A circuit breaker shows green through a window, 3.4 mm high and 4.5 mm wide, while its contacts are open. The green piece rides on a red rocking carrier, 1.6 mm thick, that swings 24° about its axis. The carrier offers a peg, 1.8 mm across and 1.2 mm long, on its left face, 11.2 mm from the axis; its edge there has a radius of 13.3 mm. A fixed wall runs 1.6 mm from that left face, and the inside of the case front is 15 mm from the axis. Seen from the carrier's left face, the window spans 0.4 to 4.9 mm to the right. Its middle is 4.5 mm higher than the axis, and while the contacts are open the peg stands 19° above the level of the axis. The carrier has a red rim of its own, out to a radius of 14.3 mm, which fills the window when the contacts are closed; it starts 9.7° below the peg. The piece must not come loose or turn on its peg in 2,000,000 breakers a year.

A separate moulding in green PBT-GF30 gives a colour that can't wear off, where paint on the carrier would need masking. It is an L in section. A foot 1.2 mm thick sits on the peg, and a rim 1 mm thick crosses the carrier's edge and faces the window.

The rim is 5 mm wide and spans 19° at a radius of 14.3 mm, an arc of 4.7 mm. That covers the 3.4 mm window with about half a millimetre to spare above and below.

The hole must hold the piece during assembly. A plain hole 0.01 mm smaller than the peg isn't sure to: moulding holds peg and hole to about ±0.03 mm each, so the fit would run from 0.05 mm loose to 0.07 mm tight, and some pieces would drop off before the carrier is in. So the hole is 1.9 mm wide and has three crush ribs that reach in to a 1.7 mm circle; they grip every peg by at least 0.04 mm, and yield if the rim touches the carrier's edge. They start 0.3 mm inside the hole, so that the peg is in the hole before it meets them. In the breaker, the wall stands 0.4 mm behind the foot, so the foot can't leave a 1.2 mm peg. The rim lies 0.02 mm from the carrier's edge, which keeps it from turning.

CAD program (CadQuery, mm):

```python
"""Flag. The green field, which stands behind the window at OFF; the carrier's red rim takes its place at ON.

The origin is on the carrier's axis, halfway through the carrier's thickness. X runs through the peg and Z to the right,
so the carrier's left face is at Z = -0.8.
"""

from math import cos, radians, sin, tan
import cadquery as cq


def polar(radius, angle):
    return radius * cos(radians(angle)), radius * sin(radians(angle))


WEB = (-3.5, -2.4)
DRAFT = 0.6
PLATE_W = 0.8
LUG_W = (-7.3, 4.2)

FLAG_INNER = 9
FLAG_R = 14.3
FLAG_HALF = 9.5
FLAG_PEG, FLAG_PEG_R, FLAG_FOOT = 11.2, 0.9, WEB[1] + 0.4
HOLE_R, CRUSH_R = FLAG_PEG_R + 0.05, FLAG_PEG_R - 0.05  # the hole clears the peg, and its ribs grip it
RIB_R, RIB_LEAD = 0.15, 0.3


plate = (
    cq.Workplane("XY", origin=(0, 0, FLAG_FOOT))
    .moveTo(*polar(FLAG_INNER, -FLAG_HALF))
    .lineTo(*polar(FLAG_R, -FLAG_HALF))
    .threePointArc((FLAG_R, 0), polar(FLAG_R, FLAG_HALF))
    .lineTo(*polar(FLAG_INNER, FLAG_HALF))
    .threePointArc((FLAG_INNER, 0), polar(FLAG_INNER, -FLAG_HALF))
    .close()
    .moveTo(FLAG_PEG, 0)
    .circle(HOLE_R)
    .extrude(-PLATE_W - FLAG_FOOT)
)

# Three round crush ribs in the hole; they stop short of the carrier's face, where the peg enters
ribs = (
    cq.Workplane("XY", origin=(FLAG_PEG, 0, FLAG_FOOT))
    .polarArray(CRUSH_R + RIB_R, 0, 360, 3)
    .circle(RIB_R)
    .extrude(-PLATE_W - FLAG_FOOT - RIB_LEAD)
)

# The field is a ring with conical walls, cut to a sector with drafted sides
height = LUG_W[1] + PLATE_W
inset = height * tan(radians(DRAFT))
ring = (
    cq.Workplane("XZ")
    .polyline([
        (FLAG_R - 0.98, -PLATE_W),
        (FLAG_R, -PLATE_W),
        (FLAG_R - inset, LUG_W[1]),
        (FLAG_R - 0.98 + inset, LUG_W[1]),
    ])
    .close()
    .revolve(360, (0, 0, 0), (0, 1, 0))
    .rotate((0, 0, 0), (0, 0, 1), 180)
)
sector = (
    cq.Workplane("XY", origin=(0, 0, -PLATE_W))
    .polyline([(0, 0), polar(2 * FLAG_R, -FLAG_HALF), polar(2 * FLAG_R, FLAG_HALF)])
    .close()
    .extrude(height, taper=DRAFT)
)

result = plate.union(ribs).union(ring.intersect(sector))
```
